The top of a stacker's control housing has to hold a touch panel and two emergency-stop buttons within easy reach. Coordinates are x from the truck's middle, y toward the forks from the mast's back, z from the floor. The housing's walls end at z 1,260; they run along y −220 to x ±296, slant to (±420, −120), then go straight back to y −2, with R42 corners. A back wall closes it at y −124, just ahead of the uprights, which reach x ±362. In front, a deck at z 1,124 extends to y −308. The touch panel is 204 × 148 mm, its body is 176 × 122, and its M4 screws sit at ±95 and ±40 mm from its centre. The body reaches 26 mm behind the face that carries it; the front wall is open for it from x −108 to 108 and from z 1,140 up. It should face a standing person. The stop buttons need standard 22.5 mm holes at (±392, −56). Two hundred are made each year.

One piece of 2 mm DC01 can be both roof and console, which saves a seam right where people look and lean. I laser-cut it and fold a tongue, 244 mm wide, down from the front edge.

The slope follows from the space. The tongue drops 138 mm to the deck and has to land inside the deck's front edge. At 58.5° it lands at y −306, and its face is about 160 mm long. The bend takes up the first 2.2 mm below the corner; a panel set right at the corner would overhang it, with a gap of up to 0.7 mm behind its top edge. So the 148 mm panel is centred 79 mm down the slope and starts 5 mm below the corner; the whole panel lies on the flat, with 7.6 mm left below it. Its cut-out is 177 × 123 mm, half a millimetre clear all round, with four 4.5 mm screw holes.

The flat part follows the walls' outline, so the edge can be welded and ground. It is notched 364 mm either side of the middle, 2 mm clear of the uprights. Both 22.5 mm stop-button holes are in the flat.

The model, in CadQuery:

```python
"""Cowl top. The shoulders' top; its tongue is bent down to form the console."""

from math import cos, radians, sin, tan
import cadquery as cq

CLEAR = {3: 3.4, 4: 4.5, 5: 5.5, 6: 6.6, 8: 9, 10: 11, 12: 13.5}
BAND_Z = (1064, 1121)
DECK_T = 3
DECK_TOP = BAND_Z[1] + DECK_T
COWL_T, COWL_TOP, COWL_Y, COWL_X, COWL_HALF, COWL_CORNER_Y, COWL_R = 2, 1262, -220, 296, 420, -120, 42
CONSOLE_HALF, CONSOLE_SLOPE = 122, 58.5
PANEL_CUT = (176, 122)
PANEL_SCREW = (95, 40)
PANEL_DOWN = 79  # keeps the panel's top edge on the flat, below the bend
BUTTON_HOLE = 22.5  # IEC 60947-5-1 panel cut-out
TOP_STOP = (392, -56)
MAST_HALF = 362
MAST_DEEP = 121
BAY_HALF, BAY_Y = MAST_HALF + 2, -MAST_DEEP - 3

a = radians(CONSOLE_SLOPE)
CONSOLE_BEND = 4
CONSOLE_Y = COWL_Y - CONSOLE_BEND * tan(a / 2)
CONSOLE_L = (COWL_TOP - DECK_TOP - COWL_T * cos(a)) / sin(a)
PANEL_FACE = cq.Plane(
    origin=(0, CONSOLE_Y - PANEL_DOWN * cos(a), COWL_TOP - PANEL_DOWN * sin(a)),
    xDir=(1, 0, 0),
    normal=(0, -sin(a), cos(a)),
)


def bend(r, turn):
    """A point (y, z) on the console's bend, turned down from the flat top."""
    return (COWL_Y - r * sin(turn), COWL_TOP - CONSOLE_BEND + r * cos(turn))


# The shoulders' flat top, open at the back for the mast
top = (
    cq.Workplane("XY", origin=(0, 0, COWL_TOP))
    .polyline([
        (-COWL_HALF, -2),
        (-COWL_HALF, COWL_CORNER_Y),
        (-COWL_X, COWL_Y),
        (COWL_X, COWL_Y),
        (COWL_HALF, COWL_CORNER_Y),
        (COWL_HALF, -2),
    ])
    .close()
    .extrude(-COWL_T)
    .edges("|Z and (not >Y)")
    .fillet(COWL_R)
    .edges("|Z and >Y")
    .fillet(2 * COWL_T)
)
bay = (
    cq.Workplane("XY", origin=(0, BAY_Y, COWL_TOP - COWL_T))
    .box(2 * BAY_HALF, -BAY_Y, COWL_T, centered=(True, False, False))
)
top = top.cut(bay)

# The tongue, bent down to the deck
inner = CONSOLE_BEND - COWL_T
tip = (CONSOLE_Y - CONSOLE_L * cos(a), COWL_TOP - CONSOLE_L * sin(a))
tongue = (
    cq.Workplane("YZ")
    .moveTo(COWL_Y + 10, COWL_TOP)
    .lineTo(*bend(CONSOLE_BEND, 0))
    .threePointArc(bend(CONSOLE_BEND, a / 2), bend(CONSOLE_BEND, a))
    .lineTo(*tip)
    .lineTo(tip[0] + COWL_T * sin(a), tip[1] - COWL_T * cos(a))
    .lineTo(*bend(inner, a))
    .threePointArc(bend(inner, a / 2), bend(inner, 0))
    .lineTo(COWL_Y + 10, COWL_TOP - COWL_T)
    .close()
    .extrude(CONSOLE_HALF, both=True)
)
top = top.union(tongue)

# The panel's opening and its screws
opening = cq.Sketch().rect(PANEL_CUT[0] + 1, PANEL_CUT[1] + 1).vertices().fillet(2)
top = top.cut(cq.Workplane(PANEL_FACE).placeSketch(opening).extrude(-COWL_T))
screws = (
    cq.Workplane(PANEL_FACE)
    .rarray(2 * PANEL_SCREW[0], 2 * PANEL_SCREW[1], 2, 2)
    .circle(CLEAR[4] / 2)
    .extrude(-COWL_T)
)
top = top.cut(screws)

# The stop buttons
stops = (
    cq.Workplane("XY", origin=(0, 0, COWL_TOP))
    .pushPoints([TOP_STOP, (-TOP_STOP[0], TOP_STOP[1])])
    .circle(BUTTON_HOLE / 2)
    .extrude(-COWL_T)
)
result = top.cut(stops)
```
